On each side of a lobby robot, the lower end of a light plastic body cover must be tied to the base, out of sight and indoors. The base offers a level plastic surface with two M4 threads beneath it, 24 mm apart. Inside the cover sits a 20 mm square block with an M4 insert; its upright face lies 17 mm outward from the line of those threads, and the insert is 22 mm above the surface, midway between them. The same two screws also clamp the surface's 3 mm plastic skin to the frame below. Loads are the cover's own weight and a hand pulling at its edge. 400 a year.

Two flat faces at a right angle are all that's needed, so this is one bend in 2 mm galvanised sheet, laser-cut, with no further finish.

The foot is 26 mm deep and 44 mm wide. Its two 4.5 mm holes stand 17 mm in from the leg's outer face, which keeps the screw heads well off the bend's 2 mm inner radius. The wide foot also spreads their clamping over the plastic skin.

The leg is 34 mm high with one 4.5 mm hole at 22 mm. The block covers 12 to 32 mm of that height, so it lies fully on flat metal, above the bend. The holes' clearance takes up small errors in where the block was bonded. The part is symmetrical and fits either side of the robot.

CAD program (CadQuery, mm):

```python
"""Angle. Its leg's outer face lies on y = 0, its foot points to -y."""

import cadquery as cq

ANGLE_W, ANGLE_LEG, ANGLE_FOOT, ANGLE_HOLE, ANGLE_PITCH, ANGLE_T = 44, 34, 26, 22, 12, 2
CLEAR = {3: 3.4, 4: 4.5, 5: 5.5, 6: 6.6, 8: 9}

ANGLE_SCREWS = [(s * ANGLE_PITCH, 9 - ANGLE_FOOT) for s in (-1, 1)]

# The section of a bent sheet: the inner radius is one thickness.
angle = (
    cq.Workplane("YZ")
    .moveTo(-ANGLE_FOOT, 0)
    .lineTo(-2 * ANGLE_T, 0)
    .tangentArcPoint((0, 2 * ANGLE_T), relative=False)
    .lineTo(0, ANGLE_LEG)
    .lineTo(-ANGLE_T, ANGLE_LEG)
    .lineTo(-ANGLE_T, 2 * ANGLE_T)
    .tangentArcPoint((-2 * ANGLE_T, ANGLE_T), relative=False)
    .lineTo(-ANGLE_FOOT, ANGLE_T)
    .close()
    .extrude(ANGLE_W / 2, both=True)
)
angle = (
    angle.copyWorkplane(cq.Workplane("XY"))
    .pushPoints(ANGLE_SCREWS)
    .circle(CLEAR[4] / 2)
    .cutThruAll()
)
angle = (
    angle.copyWorkplane(cq.Workplane("XZ"))
    .pushPoints([(0, ANGLE_HOLE)])
    .circle(CLEAR[4] / 2)
    .cutThruAll()
)

result = angle
```
